When a pool-cleaning robot is lifted out, its water must run off through the floor; while it works, the same openings must stay shut. This part is the valve for eight slots, each 18 mm long and 12 mm wide, in one row at 21 mm pitch. The floor is 3.5 mm thick and flat below. Four 4 mm holes at 20 and 60 mm on each side of the row's middle lie on a line 8 mm ahead of the slots. The pump's suction reaches 0.05 bar above the floor; on lifting, up to 100 mm of water stands there. The pool's floor is 18 mm below, and the water is chlorinated. Yearly need: 30,000.

Suction and the water's own weight can work this valve, so it needs no spring or hinge. A single flap lies under all eight slots. The pump pulls it shut with 0.005 N/mm² x 1,700 mm² = 8.5 N; on lifting, 100 mm of water pushes it open with 1.7 N.

EPDM withstands chlorinated water and stays supple. The sheet is 1.5 mm thick, 173 mm long and 27 mm wide. It laps the slots by 3 mm at the rear and 4 mm at the ends, and bends in the strip between the holes and the slots.

Four plugs are moulded on, so there are no screws. Their 3.9 mm shanks fill the floor's thickness, and 5.2 mm barbs hold above it. Each barb tapers to a tail 3 mm thick and 15 mm long, which enters the hole easily, is pulled from above and is then cut off at its root, 3.5 mm above the floor. A plug that ended there in a 2 mm tip would meet the hole's edge with its barb when the tip is only 1.8 mm into the 3.5 mm floor, so nothing would stand out above to grip, and a push from below swells the soft shank until it jams. With the tail, 13 mm stands out at that point. Rubber lets the barbs strip from a plain two-part mould.

The model, in build123d:

```python
"""Drain flap."""

import math
from build123d import *

DRAFT = 1
TUB_WALL = 3.5
DRAIN_Y, DRAIN_X, DRAIN_PLUG_Y, FLAP_T = (90, 102), [-73.5 + 21 * k for k in range(8)], 82, 1.5
PLUG_X, PLUG_D = (-60, -20, 20, 60), 4
TAIL_D, TAIL_L = 3, 15


def slope(degrees):
    return math.tan(math.radians(degrees))


def rect(u0, u1, v0, v1, r=0):
    return [(u0, v0, r), (u1, v0, r), (u1, v1, r), (u0, v1, r)]


def outline(corners, inset=0):
    """A closed wire through corners (u, v) or (u, v, radius), moved inward by inset."""
    points = [Vector(c[0], c[1]) for c in corners]
    hand = math.copysign(1, sum(a.cross(b).Z for a, b in zip(points, points[1:] + points[:1])))
    turns = []
    for k, corner in enumerate(corners):
        come, go = (points[k] - points[k - 1]).normalized(), (points[(k + 1) % len(points)] - points[k]).normalized()
        tip = points[k] + Vector(-come.Y - go.Y, come.X + go.X) * (hand * inset / (1 + come.dot(go)))
        r = max(corner[2] - math.copysign(1, come.cross(go).Z) * hand * inset, 0.3) if len(corner) > 2 and corner[2] else 0
        reach = r * math.tan(math.acos(min(come.dot(go), 1)) / 2)
        turns.append((tip - come * reach, come, tip + go * reach))
    edges = []
    for (start, way, end), following in zip(turns, turns[1:] + turns[:1]):
        if start != end:
            edges.append(Edge.make_tangent_arc(start, way, end))
        if end != following[0]:
            edges.append(Edge.make_line(end, following[0]))
    return Wire(edges)


def pad(corners, a, b, plane=Plane.XY, draft=DRAFT, inset=0):
    """An extrusion from level a to level b of the plane, which narrows by its draft as it goes."""
    start = plane.offset(a) * outline(corners, inset)
    if not draft:
        return Solid.extrude(Face(start), plane.z_dir * (b - a))
    return Solid.make_loft([start, plane.offset(b) * outline(corners, inset + abs(b - a) * slope(draft))], ruled=True)


def turned(profile):
    """A profile of (r, z) corners revolved about z."""
    return Solid.revolve(Face(Plane.XZ * outline(profile)), 360, Axis.Z)


def flap_plug(grip):
    """A barbed plug that stands on z = 0, with a tail to pull it through by, which is then cut off at its root."""
    r, root = PLUG_D / 2, grip + 3.5
    return turned([(0, 0), (r - 0.05, 0), (r - 0.05, grip), (r + 0.6, grip + 0.1), (r + 0.6, grip + 0.6), (TAIL_D / 2, root), (TAIL_D / 2, root + TAIL_L), (0, root + TAIL_L)])


with BuildPart() as flap:
    add(pad(rect(DRAIN_X[0] - 13, DRAIN_X[-1] + 13, -4, DRAIN_Y[1] + 3 - DRAIN_PLUG_Y, 3), -FLAP_T, 0, draft=0))
    add([Pos(x, 0) * flap_plug(TUB_WALL) for x in PLUG_X])

result = flap.part
```
